This part holds a hard drive's three disks on their hub at 10,000 rpm, where friction alone must carry up to 14 N mm of motor torque and the press on the disks may not exceed 420 N. Measured upward from the hub's end face, the first disk's face is at 0.2 mm and the lid at 1.7 mm, and the lid may dip by 0.22; the disk has a 20 mm bore and is backed by rings of 20.05 to 23.5 mm diameter. The hub offers a 6.36 mm pilot 0.4 mm high and six M1.6 threads on an 11 mm circle, for screws with heads 3.4 mm wide and 0.6 high, and midway between them six holes for 1.5 mm balance pins that go in last; 2,000,000 are needed a year.

The clamp has to be a spring, because a rigid plate would turn every hundredth of height error into a large change of press. I stamp it from 0.4 mm stainless spring steel 301.

A flat web seats on the hub. Outside it a wave rises 0.4 mm and returns to a flat rim between radii 10.6 and 11.75 mm, directly over the backing rings, so the disk is squeezed and not bent. The free rim lies 0.08 mm above the hub's face and the disk at 0.2, so the screws spring it back by 0.12 mm. I estimate up to 380 N, to be tested. At a friction of 0.1 and 11 mm radius that holds about 420 N mm.

The 6.4 mm bore centres on the pilot. Twelve 1.8 mm holes take the screws and let the balance pins through, with 1 mm webs between them. Screw heads end 1.0 mm above the hub, clear of the lid.

The model, in OpenSCAD:

```openscad
/* Disk clamp, drawn the other way up from the brief: z = 0 is the web's outer face, under the screw heads, and +z points into the hub, whose end face is at z = CLAMP_T.
DISK_Z and HUB_Z are levels in the drive, counted in the same direction; only their difference matters here. */

$fn = 96;
eps = 0.01;

function polar(radius, angle) = radius * [cos(angle), sin(angle)];

CLEAR = 1.8;
DISK_Z = 2.1;
SPACER_D = 23.5;
HUB_Z = 2.3;
CLAMP_T = 0.4;
CLAMP_BORE = 6.4;
CLAMP_PCD = 11;
CLAMP_SCREWS = 6;
CLAMP_WAVE = [7.6, 9.2, 10.6];
CLAMP_CREST = 0.4;
CLAMP_SET = 0.12;
CLAMP_HOLES = [for (i = [0 : CLAMP_SCREWS - 1]) polar(CLAMP_PCD / 2, 360 / CLAMP_SCREWS * i)];
BALANCE_HOLES = [for (i = [0 : CLAMP_SCREWS - 1]) polar(CLAMP_PCD / 2, 360 / CLAMP_SCREWS * (i + 0.5))];

// One face of the clamp, from the bore outward: web, wave, and the rim, which the screws spring back by CLAMP_SET.
function clamp_section(z) =
    let (rim = z + DISK_Z - HUB_Z + CLAMP_SET)
    [
        [CLAMP_BORE / 2, z],
        [CLAMP_WAVE[0], z],
        [CLAMP_WAVE[1], z - CLAMP_CREST],
        [CLAMP_WAVE[2], rim],
        [SPACER_D / 2, rim]
    ];

function reversed(points) = [for (i = [len(points) - 1 : -1 : 0]) points[i]];

module clamp() {
    difference() {
        rotate_extrude()
            polygon(concat(clamp_section(0), reversed(clamp_section(CLAMP_T))));

        for (p = concat(CLAMP_HOLES, BALANCE_HOLES))
            translate([p[0], p[1], -eps])
                cylinder(d = CLEAR, h = CLAMP_T + 2 * eps);
    }
}

clamp();
```
